Design the rod that links a shoulder crank to the forearm's tail in a 500 kg palletizing robot.

Origin: lower pivot, middle plane; x runs to the upper pivot, y away from the lower arm.
- Pivots are 1,275 mm apart. Each sits in a fork with 100 mm between its ears.
- Each pivot has two tapered roller bearings 32010 X (50 x 80 x 20), with their back faces at 37 mm either side of the middle plane, and two outer seals, 60 x 80 x 8.
- Largest pull: 52 kN, at full reach.
- In that position the lower arm's root reaches y = +25 near x = 706. A stop lug passes 49 mm to one side of the middle plane.
- Both pivots need grease from outside, in a dusty hall.
- Yearly need: 150.

At full reach the lower arm crosses the pivot line by 25 mm, so a straight rod can't pass. I bow the shank: its inner edge runs at y = 35, which leaves 10 mm.

The bow puts the section's centre 94 mm off the line of pull. Bending is then 52 kN × 94 mm = 4.9 kN m. An I section 117 deep and 88 wide, with 16 mm flanges and a 24 mm web, sees about 34 MPa from bending and 11 from the pull. Ductile iron carries 45 MPa easily. The width leaves 5 mm to the stop lug.

A curved I section with thick eyes suits sand casting, parted in the middle plane. The eyes are 94 mm wide, 3 mm clear of each ear. Bearing seats are bored 30 mm deep from both faces, against a shoulder, and a grease port leads between them.

CAD program (CadQuery, mm):

```python
"""Drive rod."""

import math
import cadquery as cq


class Arc(tuple):
    """In an outline: an arc (x, y, r) about this centre; a plain (x, y, r) is a corner rounded to r."""


ARM_LENGTH = 1275
DRAFT = 1.5
CUP_GRIP = 0.04  # a bearing's seat is this much under its outer ring
TOOLING_HOLE = 6.6
PITCH = {3: 0.5, 4: 0.7, 5: 0.8, 6: 1, 8: 1.25, 10: 1.5, 12: 1.75, 16: 2, 20: 2.5}
TAP_DRILL = {3: 2.5, 4: 3.3, 5: 4.2, 6: 5, 8: 6.8, 10: 8.5, 12: 10.2, 16: 14, 20: 17.5}
JIG_POINT = 118
PLUG = 10
GREASE_BLEED = 3
SMALL_OUTER, SMALL_WIDTH, SMALL_SHOULDER, SMALL_SEAL = 80, 20, 70, 8  # 32010 X, seal 60 x 80 x 8
SEAL_GAP = 2
EYE = 124
DRIVE_EYE = 94
DRIVE_ROD_HALF, DRIVE_ROD_BOW = 44, (35, 152)
DRIVE_ROD_KNEE = 275


def outline(nodes, inset=0):
    """A closed wire of arcs and their tangents, anticlockwise."""
    radii = [n[2] if isinstance(n, Arc) else 0 for n in nodes]
    ways = [math.atan2(b[1] - a[1], b[0] - a[0]) - math.asin((rb - ra) / math.dist(a[:2], b[:2]))
            for a, b, ra, rb in zip(nodes, nodes[1:] + nodes[:1], radii, radii[1:] + radii[:1])]
    left = lambda way: cq.Vector(-math.sin(way), math.cos(way), 0)
    bends = []
    for node, come, go in zip(nodes, ways[-1:] + ways, ways):
        centre, r = cq.Vector(node[0], node[1], 0), node[2]
        if isinstance(node, Arc):
            turn = (go - come) % math.tau
        else:
            turn = (go - come + math.pi) % math.tau - math.pi
            r = math.copysign(r, turn)
            centre = centre + (left(come) + left(go)) * (r / (1 + math.cos(turn)))
        points = [centre - left(come + turn * f) * (r - inset) for f in (0, 0.5, 1)]
        bends.append([(p.x, p.y) for p in points])
    wire = cq.Workplane("XY").moveTo(*bends[-1][2])
    for start, middle, end in bends:
        wire = wire.lineTo(*start).threePointArc(middle, end)
    return wire.close()


def turned(profile, plane="XZ"):
    """A solid of revolution about the plane's y from (r, y) corners."""
    return cq.Workplane(plane).polyline(profile).close().revolve(360, (0, 0, 0), (0, 1, 0))


def recesses(nodes, wall, web, half, spans):
    """The hollow upper flank of an I section, between cross ribs."""
    hollow = (
        outline(nodes, wall)
        .extrude(half + 1 - web / 2, taper=5)
        .faces(">Z").edges().fillet(3)
        .mirror("XY")
        .translate((0, 0, half + 1))
    )
    for a, b in spans:
        rib = (
            cq.Workplane("XY", origin=((a + b) / 2, 0, web / 2 - 1))
            .rect(b - a, 600)
            .extrude(half + 3 - web / 2, taper=8)
        )
        hollow = hollow.cut(rib)
    return hollow


def drive_rod_skin():
    front, rear = DRIVE_ROD_BOW
    knee, end = DRIVE_ROD_KNEE, ARM_LENGTH
    side = [Arc((0, 0, 52)), (knee + 5, front, 200), (end - knee - 5, front, 200), Arc((end, 0, 52)), (end - knee, rear, 260), (knee, rear, 260)]
    half = outline(side).extrude(DRIVE_ROD_HALF, taper=DRAFT).faces(">Z").edges().fillet(7)
    hollow = recesses(side, 16, 24, DRIVE_ROD_HALF, [(-100, 85), (end / 2 - 14, end / 2 + 14), (end - 85, end + 100)])
    body = half.union(half.mirror("XY")).cut(hollow).cut(hollow.mirror("XY"))

    # round cast bosses, drafted from the parting
    r, h = (EYE - 4) / 2, DRIVE_EYE / 2
    rim = r - h * math.tan(math.radians(DRAFT))
    boss = turned([(0, -h), (rim, -h), (r, 0), (rim, h), (0, h)])
    return body.union(boss).union(boss.translate((end, 0, 0)))


def eye_bore():
    """A pivot's bore with a bearing seat at each end."""
    h, r, seat, lead = DRIVE_EYE / 2, SMALL_SHOULDER / 2, (SMALL_OUTER - CUP_GRIP) / 2, 1
    floor = h - (SMALL_SEAL + SEAL_GAP + SMALL_WIDTH)
    upper = [(r, floor), (seat, floor), (seat, h - lead), (seat + lead, h), (seat + lead, h + 1), (0, h + 1)]
    return turned([(x, -z) for x, z in reversed(upper)] + upper)


def nipple_way(angle):
    """From a nipple or a relief valve into a pivot's bore."""
    rim = EYE / 2 - 2
    core, thread = TAP_DRILL[PLUG] / 2, PLUG / 2
    floor = rim - 9 - 3 * PITCH[PLUG]
    tip = floor - core / math.tan(math.radians(JIG_POINT / 2))
    port = turned([(0, tip), (core, floor), (core, rim - 9), (thread, rim - 9), (thread, rim + 1), (0, rim + 1)], "XY")
    depth = (EYE - SMALL_SHOULDER) / 2 - 10
    bleed = GREASE_BLEED / 2
    way = turned([(0, rim - 12 - depth), (bleed, rim - 12 - depth), (bleed, rim - 11), (0, rim - 11)], "XY")
    return port.union(way).rotate((0, 0, 0), (0, 0, 1), angle - 90)


tooling_holes = (
    cq.Workplane("XY", origin=(0, 0, -20))
    .pushPoints([(u, v) for a, v in ((115, 35), (160, 50)) for u in (a, ARM_LENGTH - a)])
    .circle(TOOLING_HOLE / 2)
    .extrude(40)
)

result = drive_rod_skin().cut(tooling_holes)
for u, angle in ((0, -80), (ARM_LENGTH, -100)):
    result = result.cut(eye_bore().translate((u, 0, 0))).cut(nipple_way(angle).translate((u, 0, 0)))
```
